A robot hand's thumb swings through 122° on a 4 mm shaft, and this part, 500 a year, ties that shaft and its drive to the palm. Taking the shaft as z and the thumb's middle as the origin, two 9 mm bearings have their flanges on z = ±4.6 facing each other with the thumb's root between them, the drive is 16 mm across with its face on z = 7, held by two radial M1.6 screws at z = 9.2, and the palm's frame is a flat at x = 9 with M2 screws at y = -2 and 10 and 2.5 mm dowels at y = 4, z = ±2.4. A small circuit board seats at z = -7.9 beyond y = 5.5, and the thumb's load is 5.9 N at 99 mm from the shaft, about 55 N on each bearing.

Drive and bearings must share one axis, so I cut the 16 mm seat and both 9 mm seats in line from above, in one piece of 7075-T6.

The shape is a C. A gap 9.2 mm high lets the thumb's root swing, and a spine 3.6 mm thick behind it joins the two lugs and carries the mounting face. At the screw holes the spine has 14.4 mm of width left: 583 N mm / (14.4 × 3.6² / 6) = 19 MPa, so stiffness and threads set its thickness.

The upper lug is 2.4 mm thick, because the drive's face lies just above it. The lower is 1.4 mm. Round the drive the wall is 1 mm at its thinnest, enough for a pilot that only takes the motor's reaction. The underside stays full height beyond y = 5.5 to seat the board, which two posts locate. The dowels are pressed in here, so the unit comes off the palm and goes back in the same place.

The model, in CadQuery:

```python
"""Thumb bracket."""

import math
import cadquery as cq

FLEX_LANE = 1.5  # from the circuit board's middle line to its angle chip
PRESS = 0.02
BEARING_D = 9
BEARING_SEAT, DOWEL_D = BEARING_D - PRESS / 2, 2.5
LEAD_IN = 0.3
JOINT_BOARD = (17, 9)
CHIP_AT = (-3.4, -FLEX_LANE)
POST_D, POST_H, POST_AT = 1, 0.5, -10  # two posts in notches of a joint board's edges locate its angle chip
LUG_IN = 4.6
LUG_OUT = 6
LUG_R = 5.4
DECK = 7.9
THUMB_MOTOR_D = 16
THUMB_MOTOR_FACE = 7
THUMB_SCREW_AT = 2.2
BRACKET_HALF, BRACKET_SPINE, BRACKET_TOP, BRACKET_HEEL = 9, 5.4, 13, 13
BRACKET_SCREWS, BRACKET_DOWELS = [(-2, 0), (10, 0)], [(4, -2.4), (4, 2.4)]

POSTS = [(CHIP_AT[1] - side * JOINT_BOARD[1] / 2, CHIP_AT[0] - POST_AT) for side in (-1, 1)]

half, heel = BRACKET_HALF, BRACKET_HEEL
screw_z = THUMB_MOTOR_FACE + THUMB_SCREW_AT

motor_block = (
    cq.Workplane("XY", origin=(0, 0, LUG_IN))
    .polyline([(half, -half), (half, heel), (-half, heel), (-half, -half)])
    .close()
    .extrude(BRACKET_TOP - LUG_IN)
    .edges("<X and >Y")
    .fillet(7)
    .edges("<X and <Y")
    .fillet(6)
)

lug_block = (
    cq.Workplane("XY", origin=(0, 0, -DECK))
    .moveTo(half, -LUG_R)
    .lineTo(half, heel)
    .lineTo(-7, heel)
    .lineTo(-7, 4)
    .lineTo(-LUG_R, 0)
    .threePointArc((-LUG_R * math.sqrt(0.5), -LUG_R * math.sqrt(0.5)), (0, -LUG_R))
    .close()
    .extrude(DECK + LUG_IN)
    .edges("|Z")
    .edges("<X")
    .edges("<Y")
    .fillet(4)
    .edges("<X and >Y")
    .fillet(5)
)

bracket = (
    motor_block.union(lug_block)
    .cut(cq.Workplane("XY").box(40, 40, 2 * LUG_IN).translate((BRACKET_SPINE - 20, 0, 0)))
    .cut(cq.Workplane("XY").box(40, 40, 5).translate((0, 5.5 - 20, -LUG_OUT - 2.5)))
)

# posts
bracket = (
    bracket.copyWorkplane(cq.Workplane("XY", origin=(0, 0, -DECK)))
    .pushPoints(POSTS)
    .circle(POST_D / 2)
    .extrude(-POST_H)
)

# bearing seats and motor bore, with their lead-ins
bracket = (
    bracket.copyWorkplane(cq.Workplane("XY", origin=(0, 0, BRACKET_TOP)))
    .cboreHole(BEARING_SEAT, THUMB_MOTOR_D, BRACKET_TOP - THUMB_MOTOR_FACE)
    .edges(cq.selectors.BoxSelector((-1, -1, -LUG_IN - 0.2), (1, 1, LUG_IN + 0.2)))
    .chamfer(LEAD_IN)
    .edges(cq.selectors.BoxSelector((-1, -1, BRACKET_TOP - 0.2), (1, 1, BRACKET_TOP + 0.2)))
    .chamfer(LEAD_IN)
)

# screws and dowels
bracket = (
    bracket.copyWorkplane(cq.Workplane("YZ", origin=(half, 0, 0)))
    .pushPoints(BRACKET_SCREWS)
    .hole(2, 5)
    .copyWorkplane(cq.Workplane("YZ", origin=(half, 0, 0)))
    .pushPoints(BRACKET_DOWELS)
    .hole(DOWEL_D - PRESS, 5)
    .copyWorkplane(cq.Workplane("ZY", origin=(-half, 0, screw_z)))
    .hole(1.7, 2)
    .copyWorkplane(cq.Workplane("XZ", origin=(0, -half, screw_z)))
    .hole(1.7, 2)
)

result = bracket
```
